Each of three ball screws in a loading robot turns in a pair of sealed angular-contact bearings. A cap has to clamp their outer rings in the housing.

1. The housing bore is 32 mm. The outer rings end 4.0 mm below the housing's face.
2. The face is 64 mm wide and has four M4 threads on a 42 mm circle.
3. The 20 mm screw passes through the cap and turns at up to 3,000 rpm. The bearings' inner rings, 20.4 mm outside, turn with it.
4. The largest thrust is 4.1 kN, in either direction.
5. The ball nut comes close at the end of its stroke: keep everything, screw heads included, within 14 mm of the face.
6. The rings must be clamped without shims.
7. Oil and some coolant mist are present.

Quantity: 360 a year.

To clamp without shims, the cap must touch the rings before it touches the housing. Its spigot is 4.3 mm long against a 4.0 mm recess, so a gap of 0.3 mm stays under the flange and the screws' whole pull goes into the rings.

The spigot is 31.9 mm in diameter and slips into the 32 mm bore. The 26 mm hole leaves 3 mm round the screw and keeps the cap off the turning inner rings. Its end face bears between 26 and 30.9 mm, about 219 mm². Four M4 screws of class 8.8, tightened to about 4 kN each, pull with 16 kN, almost four times the thrust, so the rings stay clamped. With the 4.1 kN on top, at most 20.1 kN presses with 92 MPa, and C45 yields only above 300 MPa.

All of that is round, so it is turned from C45 bar in one piece. The flange is 52 mm in diameter and 6 mm thick, which holds the M4 heads inside its edge. The four 4.5 mm holes are drilled in a jig. Blackening protects it without building up on the spigot.

The part in build123d (millimetres):

```python
"""Bearing cap. z = 0 is the flange's underside, 0.3 mm outside the housing's face, and z points away from the housing.
Only CAP_SCREWS counts z from the housing's other end, 100 mm behind that face."""

import itertools
import math
from dataclasses import dataclass, replace
from build123d import *

UP = (0, 0, 1)
CUT = Mode.SUBTRACT
CLEARANCE = {3: 3.4, 4: 4.5, 5: 5.5, 6: 6.6, 8: 9}
COUNTERBORE = {3: 6.5, 4: 8, 5: 10, 6: 11, 8: 14}
LEAD_IN = 0.5
HOUSING_L = 100
SCREW_BEARING, BEARING_SHOULDER = (15, 32, 9), 26
CAP_D, CAP_FLANGE, CAP_SPIGOT, CAP_GAP, CAP_PCD = 52, 6, 4.3, 0.3, 42  # the gap lets the cap clamp the outer rings


@dataclass(frozen=True)
class Screws:
    """One screwed joint. Its places lie on the tapped piece's face, z toward the heads, which bear at grip and are sunk so deep."""
    d: int
    length: float
    places: tuple
    grip: float
    sunk: float = 0
    head: str = "Cap"

    @property
    def name(self):
        return f"{self.head} screw M{self.d}x{self.length}"

    def at(self, *frames):
        return replace(self, places=tuple(f * p for f in frames for p in self.places))


def spots(way, points):
    return tuple(Location(Plane(p, z_dir=way)) for p in points)


def grid(way, *axes):
    return spots(way, itertools.product(*(a if isinstance(a, (tuple, list)) else [a] for a in axes)))


def both(offset, about=0):
    return about - offset, about + offset


def on_circle(pcd, z, way=UP):
    return grid(way, both(pcd / math.sqrt(8)), both(pcd / math.sqrt(8)), z)


CAP_SCREWS = Screws(4, 16, on_circle(CAP_PCD, HOUSING_L), CAP_FLANGE + CAP_GAP)


def rod(d, z0, z1, mode=Mode.ADD, at=(Location(),)):
    """A cylinder along z between two heights, at each place."""
    with Locations(*(p * Pos(0, 0, (z0 + z1) / 2) for p in at)):
        Cylinder(d / 2, abs(z1 - z0), mode=mode)


def seen_from(at, joints):
    return [s.at(at.inverse()) for s in joints]


def clearance_holes(*joints, at=Location()):
    """Clearance holes and counterbores of screwed joints, in the piece that stands at that place."""
    for s in seen_from(at, joints):
        rod(CLEARANCE[s.d], 0, s.grip, CUT, s.places)
        if s.sunk:
            rod(COUNTERBORE[s.d], s.grip, s.grip + s.sunk, CUT, s.places)


def outline(points, plane=Plane.XY, radius=0):
    """A closed outline on a plane, with rounded corners if a radius is given."""
    with BuildSketch() as sketch:
        Polygon(*points, align=None)
        if radius:
            fillet(sketch.vertices(), radius)
    return plane * sketch.sketch


def turned(points):
    """A solid of revolution about z, from (diameter, z) points."""
    revolve(outline([(d / 2, z) for d, z in points], Plane.XZ), Axis.Z)


spigot, bore = SCREW_BEARING[1] - 0.1, BEARING_SHOULDER
with BuildPart() as cap:
    turned([(bore, -CAP_SPIGOT), (spigot - 2 * LEAD_IN, -CAP_SPIGOT), (spigot, LEAD_IN - CAP_SPIGOT), (spigot, 0), (CAP_D, 0),
            (CAP_D, CAP_FLANGE - LEAD_IN), (CAP_D - 2 * LEAD_IN, CAP_FLANGE), (bore, CAP_FLANGE)])
    clearance_holes(CAP_SCREWS, at=Pos(0, 0, HOUSING_L + CAP_GAP))

result = cap.part
```
